The handle of a portable transformer pulls on a thin sheet roof through two M4 screws. Each screw needs a support under the roof that takes its pull towards the case's sides.

- Load: 105 N upwards at each screw, midway between sides 130 mm apart.
- Roof: 0.91 mm painted steel, flat underneath for 124 mm from side to side.
- Room: wires cross 15 mm below the roof; the nearest outlet starts 30 mm from the screw's axis.
- Screw: M4 x 12, put in from below with an 8 mm head and a 0.5 mm toothed washer. The handle's thread is 10.5 mm deep.
- One of the two supports also holds a 6 mm bundle of wires by a cable tie, 22 mm to one side of the screw. Both supports must be interchangeable and fit either way round.
- Needed: 6,000 a year, for indoor use.

A channel gets its stiffness from depth, and 11 of the 15 mm available are enough. The screw's moment is 105 x 130 / 4 = 3,410 N mm. With the screw hole taken out, the section modulus is about 63.5 mm³, so the steel sees 3,410 / 63.5 = 54 MPa. DC01 may yield at 140 MPa.

The web lies flat against the roof, where it is spot welded before painting, and the flanges point down. Between them the 16 mm channel leaves 13.6 mm for the screw's head and a driver. At 120 mm long it ends 2 mm short of the roof's bends on each side.

The strip is 1.21 mm thick. Through washer, web and roof the screw still reaches 9.4 mm into the handle, without touching bottom.

Slots of 8 x 3 mm take the cable tie. They pass through both flanges on both sides of the screw, so the piece fits either way round. A die pierces, bends and crops it from narrow strip.

CAD program (OpenSCAD, mm):

```openscad
// Handle stiffener. A channel under the roof that takes the pull of one handle screw to the cover's sides.
// Drawn upside down: the web's face against the roof is at z = 0, and the flanges point up.

$fn = 96;
eps = 0.01;

M4_CLEAR = 4.5;

WIDTH = 130;
STIFFENER_L = WIDTH - 10;
STIFFENER_W = 16;
STIFFENER_H = 11;
STIFFENER_T = 1.21;
STIFFENER_BEND = 1.2;  // inside radius
TIE_SLOT = [8, 3];
TIE_Y = 22;
TIE_Z = 7;

// Upright rectangle from z = bottom to top, with its lower corners rounded.
module trough(width, bottom, top, radius) {
    hull() {
        for (side = [-1, 1])
            translate([side * (width / 2 - radius), bottom + radius])
                circle(r = radius);
        translate([-width / 2, bottom + radius])
            square([width, top - bottom - radius]);
    }
}

// Section of the bent sheet.
module bent() {
    difference() {
        trough(STIFFENER_W, 0, STIFFENER_H, STIFFENER_BEND + STIFFENER_T);
        trough(STIFFENER_W - 2 * STIFFENER_T, STIFFENER_T, STIFFENER_H + eps, STIFFENER_BEND);
    }
}

module slot_overall(size) {
    hull()
        for (side = [-1, 1])
            translate([side * (size[0] - size[1]) / 2, 0])
                circle(d = size[1]);
}

module stiffener() {
    difference() {
        rotate([90, 0, 0])
            linear_extrude(height = STIFFENER_L, center = true)
                bent();

        translate([0, 0, -eps])
            cylinder(d = M4_CLEAR, h = STIFFENER_T + 2 * eps);

        // for a cable tie, either way round
        for (y = [-TIE_Y, TIE_Y])
            translate([0, y, TIE_Z])
                rotate([90, 0, 90])
                    linear_extrude(height = STIFFENER_W + 2 * eps, center = true)
                        slot_overall(TIE_SLOT);
    }
}

stiffener();
```
